This is the front door of an insulated food box under a drone. Datum: the middle of the opening's lower edge, x right, z up, in mm.
- The frame's opening is 280 wide and 210 high.
- Three hinges at x = −100, 0 and 100 turn about an axis at z = 0.75. Each takes two 2.4 mm rivets, ±10 from its middle and 6.6 above the axis.
- A turn button pivots at (0, 220). Shut, it laps down over the door's top edge out to x = ±44.7.
- Two stops behind the top edge cover x = 30 to 50 on each side, and reach down to z = 205.
- A foam slab glued behind the door stiffens and insulates it. In the middle of its top, a recess for a finger is 36 wide and 9 deep from the door's back, and reaches down to z = 186.5.
- It must open with one gloved finger.
- Sun, rain, wiping down; 300 a year.

The foam slab gives the stiffness, so the door itself is only a tough skin: 1.2 mm ASA sheet, which stands sun and wiping. It is flat, so it is routed and drilled, with no tool to pay for at 300 a year. A laser would melt the edges of ASA and give off styrene and hydrogen cyanide.

It measures 277 × 207 mm, which leaves 1.5 mm to the frame all round. Its corners are rounded at 3 mm. Six 2.5 mm holes take the hinges' rivets at z = 7.35.

A notch 36 mm wide and 16 mm deep in the middle of the top edge lets a finger in to pull the door. The edge on both sides of it stays whole. There the button presses from the front and the stops stand behind, so the thin sheet is held between them and does not bend.

CAD program (CadQuery, mm):

```python
"""Door, drawn flat: x to the right, y up. The opening's lower edge is y = 236, and the door's back is z = 0."""

import cadquery as cq

BOX_W = 320
BOX_Z = 216
BOX_H = 250
BAR = 20
BOX_TOP = BOX_Z + BOX_H
DOOR_T, DOOR_GAP, DOOR_HINGES = 1.2, 1.5, (-100, 0, 100)
DOOR_NOTCH = (36, 16)  # for a finger, behind the catch
HINGE_HOLE = (6.6, 10)
DOOR_AXIS_Z = BOX_Z + BAR + DOOR_GAP / 2
RIVET_D = 2.4

SIDES = (1, -1)
INNER_W = BOX_W - 2 * BAR
RIVET_HOLE = RIVET_D + 0.1
DOOR_LOW, DOOR_TOP = BOX_Z + BAR + DOOR_GAP, BOX_TOP - BAR - DOOR_GAP
DOOR_RIVETS = [(x + s * HINGE_HOLE[1], DOOR_AXIS_Z + HINGE_HOLE[0]) for x in DOOR_HINGES for s in SIDES]

half = INNER_W / 2 - DOOR_GAP
notch = (
    cq.Workplane("XY")
    .center(0, DOOR_TOP)
    .rect(DOOR_NOTCH[0], 2 * DOOR_NOTCH[1])
    .extrude(DOOR_T)
    .edges("|Z")
    .fillet(7)
)
door = (
    cq.Workplane("XY")
    .center(0, (DOOR_LOW + DOOR_TOP) / 2)
    .rect(2 * half, DOOR_TOP - DOOR_LOW)
    .extrude(DOOR_T)
    .edges("|Z")
    .fillet(3)
    .cut(notch)
    .faces(">Z")
    .workplane(origin=(0, 0, 0))
    .pushPoints(DOOR_RIVETS)
    .hole(RIVET_HOLE)
)

result = door
```
